In the drone's landing frame an upright strut, 12 mm in diameter, crosses a leg of 16 mm that leans 30° from it. Both are aluminium tubes, bolted together at the crossing by one M4 bolt. Alone, that joint is a hinge. Lock the angle.

The crossing bolt is the datum. Above it, the leg leans away from the strut. The two tubes lie in parallel planes with 2 mm between their near faces, and your part belongs in that gap. You may place further M4 bolts through either tube; their heads are 7 mm across and must clear the other tube.

Worst case: a hard landing puts 400 N, 3.4 times the craft's weight, on this one foot, 379 mm down the leg. Across the leg that is 200 N, or 76 N m at the crossing. The leg itself and a tie near the feet carry most of it; assume that your part takes a third, 25 N m. Outdoor use; 80 a year, for left and right.

A flat plate in the gap with three bolts fixes the angle: one at the crossing, one up the strut and one up the leg. The gap sets the thickness at 2 mm, so tightening doesn't pull the tubes out of line.

Both outer holes stand 40 mm from the crossing. At 30° that puts each one 20 mm from the other tube's axis. A bolt's head on the strut then clears the leg by 20 - 8 - 3.5 = 8.5 mm. The arm also sets the load: 25 N m over 40 mm is 625 N. On a 4 mm bolt in 2 mm plate this gives 78 MPa of bearing pressure, against a yield of 240 for 6061-T6.

The outline runs 7 mm round the three hole centres, which leaves 4.75 mm beside each 4.5 mm hole. The plate is flat, so turned over it serves the other side. Laser cutting makes outline and holes in one go; tumbling takes off the burr before clear anodising.

The model, in FreeCAD:

```python
"""Gusset."""

import math

import FreeCAD as App
import Part
from FreeCAD import Vector

M4_CLEAR = 4.5
LEG_LEAN = 30
SIN_LEAN, COS_LEAN = math.sin(math.radians(LEG_LEAN)), math.cos(math.radians(LEG_LEAN))
PLATE_T = 2
GUSSET_ARM, GUSSET_EDGE = 40, 7
Z = Vector(0, 0, 1)


def lobes(points, radius):
    """The polygon through the points, grown by a radius."""
    corners = [Vector(x, y, 0) for x, y in points]
    return Part.Face(Part.makePolygon(corners + corners[:1])).makeOffset2D(radius)


GUSSET_HOLES = [(0, 0), (0, GUSSET_ARM), (-GUSSET_ARM * SIN_LEAN, GUSSET_ARM * COS_LEAN)]

gusset = lobes(GUSSET_HOLES, GUSSET_EDGE).extrude(Z * PLATE_T)
for x, y in GUSSET_HOLES:
    gusset = gusset.cut(Part.makeCylinder(M4_CLEAR / 2, PLATE_T, Vector(x, y, 0), Z))

result = gusset
Part.show(result)
```
